At each end of its travel, an electric slide runs on to a soft stop if the control fails. The same part serves both ends.

- Seat: a round recess 20 mm across and 1.5 deep, with an undercut 20.8 across and 0.8 long at its floor. The part must stay in without glue and go in by hand.
- A 16 mm rod runs through the front one and must not touch it.
- Struck at the front by a flat face 23.4 across, at the rear by one 18.9 across.
- Contact must begin 1.5 mm before metal meets metal.
- Moving mass about 12.5 kg at 100 mm/s, and about 0.2 J more in the turning screw and motor, which still pushes at 720 N.
- Light grease, 0 to 50 °C.
- 1,200 a year.

A plain ring does the job, and at 1,200 a year I turn it from urethane rod of 95 Shore A, with no mould to pay for.

It is 3 mm long, so half of it stands in the recess and 1.5 mm is free to be squeezed. The bore is 16.6, clear of the rod by 0.3 all round as long as nothing squeezes the ring. In a knock at the front it does touch: urethane keeps its volume, and the ring's section is 95 mm². The rod is necked to 14.6 where the ring then sits, which leaves 147 mm² in the recess, so from about 1.1 mm of squeeze the ring swells on to the rod. The brief is met in running but not in a front knock, and the test must also show what that rub does to rod and ring. To stay clear, the front needs a ring of its own, bored 17.8. Its section of 62 mm² is about what the rear face loads, and at 1.3 mm of squeeze it swells to 110 mm², which fits even the 113 mm² around the full 16 mm rod. The two ends then no longer share one part, and the new ring has to be tested too. The outside is 19.9, with a bead 20.7 across and 0.7 long at the foot that snaps into the undercut.

The motor's push matters more than the 0.3 J of motion: over 1.3 mm of squeeze, 720 N adds 0.9 J. The rear is the harder case: the face there covers the ring from 16.6 to 18.9, or 64 mm², so 720 N makes 11 MPa. I estimate up to 1.3 mm of squeeze in a knock at full speed. That leaves little in hand and has to be tested.

The part in CadQuery (millimetres):

```python
"""Bumper. Its origin lies in the foot, which carries the bead."""

import cadquery as cq

EDGE = 0.3  # broken edges
ROD_HOLE_D = 16.6
BUMPER_D = 20
BUMPER_L = 3
BUMPER_PLAY = 0.1
BEAD_D, BEAD_L = 20.8, 0.8  # the undercut that the bumper's bead snaps into


def half_section(*points):
    """The half section of a round piece, from its corners (x, diameter)."""
    return cq.Workplane("XY").polyline([(x, d / 2) for x, d in points]).close()


d, bead_d, bead_l = BUMPER_D - BUMPER_PLAY, BEAD_D - BUMPER_PLAY, BEAD_L - BUMPER_PLAY
bumper = half_section(
    (0, ROD_HOLE_D),
    (0, d),
    ((bead_d - d) / 2, bead_d),
    (bead_l, bead_d),
    (bead_l, d),
    (BUMPER_L - EDGE, d),
    (BUMPER_L, d - 2 * EDGE),
    (BUMPER_L, ROD_HOLE_D),
).revolve(360, (0, 0, 0), (1, 0, 0))

result = bumper
```
